- The core that gives a drone's middle wing its shape, between end ribs at y ±437. A 0.15 glass cloth is laid round it.
- Datum: leading edge x 0, centreline y 0, flat underside z 0, in mm.
- Chord 362; section 13% thick.
- Spars already fitted with their brackets: 25 across at x -120, z 18, and 20 across at x -250, z 12.5.
- Brackets on the spars: 20 wide at y ±99, x -288 to -72; and from y ±337 outward, x -283 to -87. The inner ones stand 12 high, with ears 7 high that reach y ±77 and ±121 between x -233 and -141; the outer ones stand 9 high. All ring the spars with a wall of 2.
- Wing bolts go in from above at x -85 and -275, y ±99, with 10 washers.
- Motor controllers lie at x -236 to -138, on plates from y ±110 to ±347, entered from below. Their leads come from the middle and run out to y ±387, and the ailerons' leads run to the end ribs. An autopilot sits between the inner brackets, entered from above.
- Lift at 4 g: about 245 N, spread. 20 a year.

The spars carry the bending; the core holds the section and supports the cloth. I rout it from a foam slab, which needs no mould.

The spars arrive with their brackets on, so the core must drop over them. Both channels are therefore open below, with round tops 0.2 mm wider than the tubes, and pockets clear the brackets.

Solid foam would be dead weight. Cells from the underside leave a roof of at least 2.5 mm and webs of about 6 mm, which thin to 3.4 mm beside the spars, and their depth rises in steps with the wing's top. Their corners are R10 for the cutter. A 2 mm deep rebate takes cover strips, so the cloth has a flush surface to lie on.

One long bay per side houses the controllers. Windows right through the middle open the autopilot's space, and 16 mm wells let the bolts and washers down. These windows weaken the core there, where the spars run into the pod's brackets.

The part in CadQuery (millimetres):

```python
"""Centre wing."""

import cadquery as cq

SIDES = (-1, 1)
ACROSS = (0, 1, 0)
BOND = 0.1  # room for glue in foam, and between ground or machined faces
PLY = 3
SPAN = 2400
KINK_Y = 440
ROOT_CHORD, TIP_CHORD = 362, 292
WING_CORNERS = [(100, 0, 0), (6, 0, 52), (1.2, 2.1, 12), (-0.3, 4.4, 5), (1.6, 7.1, 20), (7, 10.2, 80), (20, 12.9, 240),
                (39.5, 13, 540), (60.7, 10.7, 550), (79.2, 6.8, 540), (100, 0.4, 0)]
MAIN_SPAR, REAR_SPAR = (-120, 18, 25), (-250, 12.5, 20)  # x, z, d
STRIP, ROOF, CELL_R, FOAM_RIB = 2, 2.5, 10, 6  # cover strip, foam left over a cell, corner of a cell, foam between two cells
NOSE_CELL, MID_CELL, TAIL_CELL, SPAR_CELL = (-104, -42), (-236, -138), (-320, -264), 20.5
REBATE = (-324, -38)
NOSE_STEPS = (-56, -74)
MID_STEPS = (-218, -198, -174)
TAIL_STEPS = (-302, -286)
ANCHOR_Y = 99
ANCHOR_W = 20
ANCHOR_BOSS = 12
ANCHOR_X = (-288, -72)
BOLT_X, BOLT_WELL = (-85, -275), 16
SLEEVE = 2  # wall round a spar
SADDLE_X = (-283, -87)
SADDLE_HALF = 50
BOOM_Y = 387


def about(middle, size):
    return middle - size / 2, middle + size / 2


def slab(xs, ys, zs):
    """A rounded rectangle between two heights."""
    return (
        cq.Workplane("XY")
        .box(abs(xs[1] - xs[0]), abs(ys[1] - ys[0]), abs(zs[1] - zs[0]), centered=False)
        .edges("|Z")
        .fillet(CELL_R)
        .translate((min(xs), min(ys), min(zs)))
    )


def between(table, at):
    """A value from a table of (place, value), in straight steps."""
    table = sorted(table)
    (a, u), (b, v) = next((pair for pair in zip(table, table[1:]) if at <= pair[1][0]), table[-2:])
    return u + (v - u) * (at - a) / (b - a)


CORE_END, OUTER_ROOT, TIP_Y = KINK_Y - PLY, KINK_Y + PLY, SPAN / 2
RUN_OUT = 14  # a pocket that is open at an end runs on this far


def chord_at(y):
    return between([(0, ROOT_CHORD), (OUTER_ROOT, ROOT_CHORD), (TIP_Y, TIP_CHORD)], abs(y))


def chord_x(percent, y):
    return chord_at(y) * (1 - percent / 100) - ROOT_CHORD


def wing_corners(y):
    return [(cq.Vector(chord_x(u, y), y, chord_at(y) * v / 100), radius) for u, v, radius in WING_CORNERS]


def contour(section):
    """Tangent arcs round a section's corners."""
    points = [point for point, _ in section]
    normals = [cq.Vector(ACROSS).cross(b - a).normalized() for a, b in zip(points, points[1:])]
    last, edges = points[0], []
    for (corner, radius), before, after in zip(section[1:], normals, normals[1:]):
        middle = (before + after).normalized()
        centre = corner - middle * (radius / middle.dot(before))
        arc = [centre + normal * radius for normal in (before, middle, after)]
        edges += [cq.Edge.makeLine(last, arc[0]), cq.Edge.makeThreePointArc(*arc)]
        last = arc[2]
    return [*edges, cq.Edge.makeLine(last, points[-1])]


def wing_section(y):
    edges = contour(wing_corners(y))
    return cq.Wire.assembleEdges([*edges, cq.Edge.makeLine(edges[-1].endPoint(), edges[0].startPoint())])


def wing_height(x, y):
    return between([(p.x, p.z) for edge in contour(wing_corners(y)[4:]) for p in edge.positions([0.25, 0.5, 0.75, 1])], x)


def cell(xs, ys):
    """A pocket in the wing, as deep as leaves its roof."""
    return xs, ys, round(min(wing_height(x, y) for x in xs for y in ys) - ROOF, 1)


def nose_cells(ys):
    """A cell whose roof rises in steps, as the wing's top does."""
    return [cell((NOSE_CELL[0], x), ys) for x in (NOSE_CELL[1], *NOSE_STEPS)]


def mid_cells(ys, front=MID_CELL[1]):
    return [cell((x, front), ys) for x in (MID_CELL[0], *MID_STEPS)]


def spar_cell(ys):
    """Over the main spar, between the two webs that tie it to the top."""
    return cell(about(MAIN_SPAR[0], SPAR_CELL), ys)


def tail_cells(ys):
    return [cell((x, TAIL_CELL[1]), ys) for x in (TAIL_CELL[0], *TAIL_STEPS)]


def both_sides(pockets):
    return [(xs, [s * y for y in ys], depth) for s in SIDES for xs, ys, depth in pockets]


def sleeve_top(spar):
    _, z, d = spar
    return z + d / 2 + SLEEVE


def centre_pockets():
    open_end, anchor = CORE_END + RUN_OUT, about(ANCHOR_Y, ANCHOR_W + 4 * BOND)
    saddle, saddle_x = (BOOM_Y - SADDLE_HALF - BOND, open_end), (SADDLE_X[0] - BOND, SADDLE_X[1] + BOND)
    main, rear = sleeve_top(MAIN_SPAR) + BOND, sleeve_top(REAR_SPAR) + BOND
    behind = REAR_SPAR[0] - REAR_SPAR[2] / 2 - SLEEVE - CELL_R
    spans, end = [(115, 220), (226, 331)], (337, CORE_END - FOAM_RIB)
    half = [((ANCHOR_X[0] - BOND, ANCHOR_X[1] + BOND), anchor, ANCHOR_BOSS + BOND),
            ((behind, MAIN_SPAR[0]), anchor, rear),
            ((MID_STEPS[1], MAIN_SPAR[0] + 30), anchor, main),
            cell(saddle_x, saddle),
            ((behind, saddle_x[1]), saddle, rear),
            ((MID_STEPS[1], saddle_x[1]), saddle, main),
            cell(MID_CELL, (60, open_end)),
            *[pocket for ys in spans for pocket in (*nose_cells(ys), spar_cell(ys), *mid_cells(ys)[1:], *tail_cells(ys))],
            *mid_cells(end)[1:],
            *[cell(xs, end) for xs in ((SADDLE_X[1] + 5, NOSE_CELL[1]), (TAIL_CELL[0], SADDLE_X[0] - 5))]]
    return [(REBATE, (-open_end, open_end), STRIP), *both_sides(half)]


def centre_windows():
    """Right through the core: between the inner brackets, and over the inner half of their middles for the leads."""
    return [(MID_CELL, (-ANCHOR_Y, ANCHOR_Y)), ((TAIL_CELL[0], NOSE_CELL[1]), about(0, 2 * (ANCHOR_Y - FOAM_RIB) - ANCHOR_W))]


def bolt_wells():
    return [(x, s * ANCHOR_Y) for x in BOLT_X for s in SIDES]


def hollow(body, pockets):
    cutters = [slab(xs, ys, (-1, depth)).val() for xs, ys, depth in pockets]
    return cq.Workplane(obj=body.val().cut(*cutters)).clean()


def channel(spar):
    """A round-topped groove for a spar, open below."""
    x, z, d = spar
    width = d + 2 * BOND
    return cq.Workplane("XZ", origin=(x, KINK_Y, 0)).slot2D(2 * z + width, width, 90).extrude(2 * KINK_Y)


part = (
    cq.Workplane("XZ")
    .add(wing_section(0))
    .toPending()
    .extrude(2 * CORE_END)
    .translate((0, CORE_END, 0))
)
part = hollow(part, centre_pockets())
for spar in (MAIN_SPAR, REAR_SPAR):
    part = part.cut(channel(spar))
for xs, ys in centre_windows():
    part = part.cut(slab(xs, ys, (-1, 60)))
part = part.cut(cq.Workplane("XY").pushPoints(bolt_wells()).circle(BOLT_WELL / 2).extrude(60))

result = part
```
